- Hinges two plastic links of a small robot's track.
- The links interleave over a width of 40.5 mm: five knuckles of one link with 1.55 mm holes, four of the other with 1.75 mm holes, which must turn freely.
- The outermost knuckle belongs to the first link. It is 3.5 mm long, and its hole is held to 1.55 ± 0.035 mm. The pin must hold itself there, with no extra parts.
- It goes in by hand tool from that outer edge, through all nine knuckles, and must come out again for repair.
- Nothing may stand out at either edge.
- Pull on the track: up to 38 N.
- Dust and dry floors, no grease.
- Quantity: 486,000 a year.

At nearly half a million a year, the pin should be cut from wire and formed in one blow. I take 304 stainless, which needs no coating. A diameter of 1.5 mm passes the 1.55 mm holes and leaves 0.25 mm of play in the turning ones. The pull crosses eight shear planes, 38 / (8 × 1.77) = 2.7 MPa, so strength doesn't set the size.

The length is 40.5 mm, flush with both edges. The leading end tapers to 0.9 mm over 0.8 mm, to find nine holes in a row.

Grip comes from a straight knurl on the trailing end, rolled after the blow has sized it to 1.58 mm. It measures 1.65 ± 0.02 over the crests, so it bites 0.045 to 0.155 mm into its hole at the limits. It is 3.4 mm long and so stays inside the 3.5 mm knuckle, away from the link that turns. A short lead-in starts it.

CAD program (CadQuery, mm):

```python
"""Track pin. Its point finds the holes; its knurled end, at the top, bites into the outermost knuckle."""

import cadquery as cq

LEAD_IN = 0.3
BAR_L = 40.5
PIN_D, PIN_L, PIN_POINT = 1.5, BAR_L, (0.9, 0.8)  # point: its diameter and length
KNURL_D = 1.65
KNURL_L = 3.4


def pin_profile(end_d):
    return [(0, 0), (PIN_POINT[0] / 2, 0), (PIN_D / 2, PIN_POINT[1]), (PIN_D / 2, PIN_L - KNURL_L), (end_d / 2, PIN_L - KNURL_L + LEAD_IN), (end_d / 2, PIN_L), (0, PIN_L)]


result = cq.Workplane("XZ").polyline(pin_profile(KNURL_D)).close().revolve(360, (0, 0, 0), (0, 1, 0))
```
